Once charged, the spring of a circuit breaker tries to turn its cam shaft on with 7.3 N m, and this arm holds the shaft by leaning on a latch. The latch's nose begins 39 mm from the shaft's centre and is 8 mm deep; the arm's leading face must lie on a radius there. The shaft's seat is 26 mm in diameter and 7.5 long, with flats 23 mm apart at 116° anticlockwise from that face, seen from the front, where the shaft turns anticlockwise. At each charge the arm lands on the latch with about 0.7 J, 10,000 times, in dry gas. Volume: 3,000 a year.

The steady load is small, 7.3 / 0.042 = 174 N at the nose. The repeated landing on one narrow edge is what wears, so the tip must be hard while the bore stays tough and true. 16MnCr5 allows both: only the tip is case-hardened.

A laser-cut blank is milled to outline, broached, hardened, then ground on both sides to 7.5, the length of the seat. The leading face is ground too, since it sets where the shaft stops.

The arm reaches 45 from the centre and so laps the nose by 6. Its face is radial, and its back slopes from the hub to a tip 10 deep, which puts the metal where the blow bends it. The hub has a radius of 20, leaving 7 round the bore. A 4.5 hole takes the screw of the milling fixture.

CAD program (build123d, mm):

```python
"""Stop arm. Its leading face lies on +x."""

import math
from build123d import *

CUT = Mode.SUBTRACT


def polar(radius, angle, at=(0, 0)):
    return at[0] + radius * math.cos(math.radians(angle)), at[1] + radius * math.sin(math.radians(angle))


CHARGED = 191
STOP_ARM, STOP_ARM_HUB = [(45, 0), (43, -10)], (20, 283)  # its tip; the hub's radius, and where the back meets it
GROUND_T = 7.5
ARM_SEAT = (26, 23)
ARM_TOOLING = (4.5, (28, -7))
CLOSING_ANGLE = 195


def outline(*points, radius=0, mode=Mode.ADD):
    area = sum(a[0] * b[1] - a[1] * b[0] for a, b in zip(points, points[1:] + points[:1]))
    with BuildSketch(mode=Mode.PRIVATE) as shape:
        Polygon(*(points if area > 0 else points[::-1]), align=None)
        if radius:
            fillet(shape.vertices(), radius)
    add(shape.sketch, mode=mode)


def bores(d, *points):
    with Locations(*(points or [(0, 0)])):
        Circle(d / 2, mode=CUT)


def flatted(seat, angle=0):
    with BuildSketch(mode=Mode.PRIVATE) as hole:
        Circle(seat[0] / 2)
        Rectangle(2 * seat[0], seat[1], rotation=angle, mode=Mode.INTERSECT)
    return hole.sketch


def flatted_bore(seat, angle=0):
    add(flatted(seat, angle), mode=CUT)


def round_roots(radius=3):
    """The inside corners of a milled outline."""
    offset(amount=radius)
    offset(amount=-radius)


with BuildPart() as arm:
    with BuildSketch():
        Circle(STOP_ARM_HUB[0])
        outline((0, 0), *STOP_ARM, polar(*STOP_ARM_HUB))
        round_roots()
        flatted_bore(ARM_SEAT, CLOSING_ANGLE - (270 - CHARGED))
        bores(*ARM_TOOLING)
    extrude(amount=GROUND_T)

result = arm.part
```
